- Covers a small motion-sensing board worn on the leg, and keeps it from being knocked or caught on clothing.
- Board: 20×15×0.8 mm, taped flat to the garment, with parts and a plugged lead on its upper face that need 4 mm above it.
- The lead, 1.8 mm thick, leaves at one short end, in line with the board.
- Under it is either a knitted calf sleeve or a leather heel. The surface curves away by up to about 1 mm beside the board.
- Ten a year; worn against clothing, with sweat.

Ten small covers a year that must flex with a sleeve are best made of cloth. A 0.8 mm fabric is set over a pad and then sewn down round its edge.

The pad is 25 × 20 × 5 mm. That leaves 2.5 mm round the board on every side, before the hem is turned in, and 4.2 mm above it for the parts and the lead. One short end stays open, so the lead runs out straight and the board can be reached without unpicking a seam.

The edges of the pad are rounded to 2.5 mm, which lets the cloth form without sharp folds and leaves nothing to catch on the three closed sides. The open end is cut square, and clothing can still catch its rim. There the cloth of the top must be cut 16 mm longer: 4 mm is turned under as a hem, and the other 12 mm slopes down over the lead as a flap, which ends about 11 mm beyond the rim and is held to the garment by a single stitch on each side of the lead. Two snips free it when the board must be reached. The model doesn't have this flap or its hem yet, and still stops at the square rim. The skirt reaches 1 mm below the board's underside, to meet the surface where it curves away. A bare edge there would be only 0.8 mm thick, with no allowance to sew it by. So the cloth is cut 4 mm longer on the three closed sides, turned up inside as a hem and stitched down along the fold; that still leaves 1.7 mm beside the board. Outside, the pocket is 25.8 × 21.6 mm and stands 5.8 mm high.

The model, in build123d:

```python
"""Sensor pocket. Open toward +X, where the lead leaves."""

from build123d import *

HEM = 0.8
POCKET_L, POCKET_W, POCKET_H, POCKET_R = 25, 20, 5, 2.5
TURNED = 4  # cloth turned up inside the three closed sides, to sew them down by
ALL = (-300, 700)


def trimmed(wall, x=ALL, y=ALL, z=ALL):
    with BuildPart() as piece:
        add(wall)
        with Locations((x[0], y[0], z[0])):
            Box(x[1] - x[0], y[1] - y[0], z[1] - z[0], align=Align.MIN, mode=Mode.INTERSECT)
    return piece.part


def pocket_pad(grow):
    with BuildPart() as pad:
        with Locations((POCKET_L / 2, 0, 0)):
            Box(2 * (POCKET_L + grow), POCKET_W + 2 * grow, 2 * (POCKET_H + grow))
        fillet(pad.edges(), POCKET_R + grow)
    return pad.part


start = ALL[0]

above_hem = trimmed(pocket_pad(0), z=(TURNED - 1, ALL[1]))

with BuildPart() as cloth:
    add(pocket_pad(HEM))
    add(pocket_pad(-HEM), mode=Mode.SUBTRACT)  # leaves two layers of cloth
    add(above_hem, mode=Mode.SUBTRACT)  # and one above the hem

result = trimmed(cloth.part, x=(start, POCKET_L / 2), z=(-1, ALL[1]))
```
